- Links a tubular linear actuator to the sliding sleeve of a fire nozzle, so that the rod moves the sleeve 25 mm forward and back.
- Datum: the shoulder of the actuator's rod, on the rod's axis; z points forward, as the rod pushes.
- Rod: 16 mm, ending in an M10 thread 14 long ahead of the shoulder. It must not unscrew.
- Actuator case: 46 mm diameter, ending 2 mm behind the shoulder when drawn in.
- Sleeve: 316 stainless, 102 mm outside, its axis parallel to the rod and 72 mm away. It starts at z 0, with a 4 mm chamfer round its outer edge; its grip grooves start at z 74.
- Push and pull 500 N, 700 at peak.
- Always wet, knocked about. 30 a year.

The rod lies 21 mm outside the sleeve's surface, so at 700 N it tries to peel the joint with about 15 N·m. A long contact spreads that: the hood is 66 mm long, touches the sleeve on the 62 mm ahead of its chamfer and stops short of the grip grooves.

It is 316, like the sleeve, because the two are welded and live in water. I turn it from 46 mm bar, the actuator's own diameter, so that with the rod drawn in the two read as one smooth tube with no step to catch on rubble. Then one flat is milled, 21 mm from the axis. It touches the round sleeve along its middle and leaves a narrow gap at each edge for short weld beads.

With the rod out, the 2 mm between hood and case grows to 27 mm. Rubble can lodge there, and as the rod draws in it can crush a finger with up to 700 N. The case therefore needs a crush warning beside the rod, and the robot is switched off before anyone reaches in.

The rear face takes the rod's M10 thread, 16.5 mm deep, and sits on its shoulder. An M6 hole from the outer side, 7 mm in, takes a set screw that locks the rod's thread.

The part in build123d (millimetres):

```python
"""Actuator hood."""

import math
from functools import cache
from build123d import *

PITCH = {2: 0.4, 3: 0.5, 4: 0.7, 5: 0.8, 6: 1, 8: 1.25, 10: 1.5, 12: 1.75, 14: 2}
SLEEVE_OD = 102
ACTUATOR_Y = 72
ACTUATOR_D = 46
HOOD_L = 66


def at(origin=(0, 0, 0), up=(0, 0, 1), x=None):
    """A frame at origin with its z along up."""
    return Location(Plane(origin, x_dir=x or ((1, 0, 0) if abs(up[0]) < 0.9 else (0, 1, 0)), z_dir=up))


def spot(frame, *point):
    return tuple((frame * Pos(*point)).position) if point else tuple(frame.position)


def heading(frame, way=(0, 0, 1)):
    return tuple((frame * Pos(*way)).position - frame.position)


TOP, UNDER = Location(), Rot(180, 0, 0)


def outline(points):
    """A face through corners (x, y) or (x, y, radius)."""
    corners = []
    for before, here, after in zip([points[-1], *points[:-1]], points, [*points[1:], points[0]]):
        p = Vector(here[:2])
        a, b = (Vector(before[:2]) - p).normalized(), (Vector(after[:2]) - p).normalized()
        r, half = here[2] if len(here) > 2 else 0, math.radians(a.get_angle(b)) / 2
        corners.append((p + a * (r / math.tan(half)), p + (a + b).normalized() * (r / math.sin(half) - r), p + b * (r / math.tan(half))) if r else (p, None, p))
    edges = []
    for (start, middle, end), following in zip(corners, corners[1:] + corners[:1]):
        if middle is not None:
            edges.append(Edge.make_three_point_arc(start, middle, end))
        if (following[0] - end).length > 1e-6:
            edges.append(Edge.make_line(end, following[0]))
    return Face(Wire(edges))


def box(x0, x1, y0, y1, r=0):
    return [(x0, y0, r), (x1, y0, r), (x1, y1, r), (x0, y1, r)]


def pad(shape, z0, z1, frame=TOP, mode=Mode.ADD):
    """Extrudes an outline or a sketch from z0 to z1 of a frame."""
    face = outline(shape) if isinstance(shape, list) else shape
    extrude(frame * Pos(0, 0, z0) * face, z1 - z0, dir=heading(frame), mode=mode)


def pocket(shape, z0, z1, frame=TOP):
    pad(shape, z0, z1, frame, Mode.SUBTRACT)


def boss(d, z0, z1, *frames, mode=Mode.ADD):
    add([frame * Pos(0, 0, z0) * Solid.make_cylinder(d / 2, z1 - z0) for frame in frames or [TOP]], mode=mode)


def bore(d, z0, z1, *frames):
    boss(d, z0, z1, *frames, mode=Mode.SUBTRACT)


def section(profile):
    """The half section through corners (diameter, z) or (diameter, z, chamfer)."""
    corners, points = [Vector(p[0] / 2, 0, p[1]) for p in profile], []
    for k, (corner, given) in enumerate(zip(corners, profile)):
        neighbours = corners[k - 1], corners[(k + 1) % len(corners)]
        points += [corner + (n - corner).normalized() * given[2] for n in neighbours] if len(given) > 2 else [corner]
    return Face(Wire.make_polygon(points))


def turned(profile, frame=TOP, mode=Mode.ADD):
    revolve(frame * section(profile), Axis(spot(frame), heading(frame)), mode=mode)


def sink(frames, profile):
    tool = Solid.revolve(section([(0, 0), *profile, (0, profile[-1][1])]), 360, Axis.Z)
    add([frame * tool for frame in frames], mode=Mode.SUBTRACT)


def tapped(frames, size, grip):
    """A blind thread for a screw that goes in by grip, with the tap's lead and the core hole under it."""
    pitch = PITCH[size]
    thread = math.ceil(2 * (grip + 1.6 * pitch)) / 2
    sink(frames, [(size, 0), (size, -thread), (size - pitch, -thread), (size - pitch, -thread - math.ceil(4 * pitch) / 2)])


HOOD_SET_SCREW = at((0, 0, 7), (0, -1, 0))


@cache
def make_actuator_hood():
    with BuildPart() as hood:
        turned([(0, 0), (ACTUATOR_D, 0, 0.8), (ACTUATOR_D, HOOD_L, 1.5), (0, HOOD_L)])
        pocket(box(-ACTUATOR_D, ACTUATOR_D, ACTUATOR_Y - SLEEVE_OD / 2, ACTUATOR_Y), 0, HOOD_L)
        tapped([UNDER], 10, 14)
        bore(6, 0, ACTUATOR_D, HOOD_SET_SCREW)
    return hood.part


result = make_actuator_hood()
```
